A robot's shoulder casting has a flat deck with an opening, 96 mm fore and aft by 86 mm across, through which the screws of the joint below are tightened. It needs a removable closure that keeps out fingers and objects over 1 mm. Centred on the opening are four M3 threads, 92 mm apart fore and aft and 96 mm across. Walls rise 61 mm to each side of the centre, and the flat of the deck runs from 65 mm behind the centre to 56 mm in front of it. In normal travel the arm swings down close over the deck, so nothing may stand more than 4 mm above it. There is no load beyond handling. The robot works indoors, is painted white, and is built 200 times a year.

A flat plate does this job, laser cut from 1.5 mm aluminium 5052 and painted, with no tool to pay for. Height decides the thickness and the screws: plate and M3 button heads together stand 1.5 + 1.65 = 3.15 mm above the deck, inside the 4 mm allowed. Cap heads of 3 mm would make it 4.5 mm.

The plate is 108 × 120 mm. It overlaps the opening by 6 mm at front and rear and by 17 mm at the sides, where the screws are, and it keeps 1 mm from each wall. Four 3.4 mm holes give the M3 screws 0.4 mm of play, enough for a cast deck with drilled threads. The corners are rounded to 6 mm. Tumbling takes off the burrs before painting.

The model, in CadQuery:

```python
"""Deck lid."""

import cadquery as cq

deck_size = (108, 120)
deck_pitch = (92, 96)
deck_thick = 1.5
clear = 3.4  # M3

result = (
    cq.Workplane("XY")
    .rect(*deck_size)
    .extrude(deck_thick)
    .edges("|Z")
    .fillet(6)
    .cut(
        cq.Workplane("XY")
        .rarray(*deck_pitch, 2, 2)
        .circle(clear / 2)
        .extrude(deck_thick)
    )
)
```
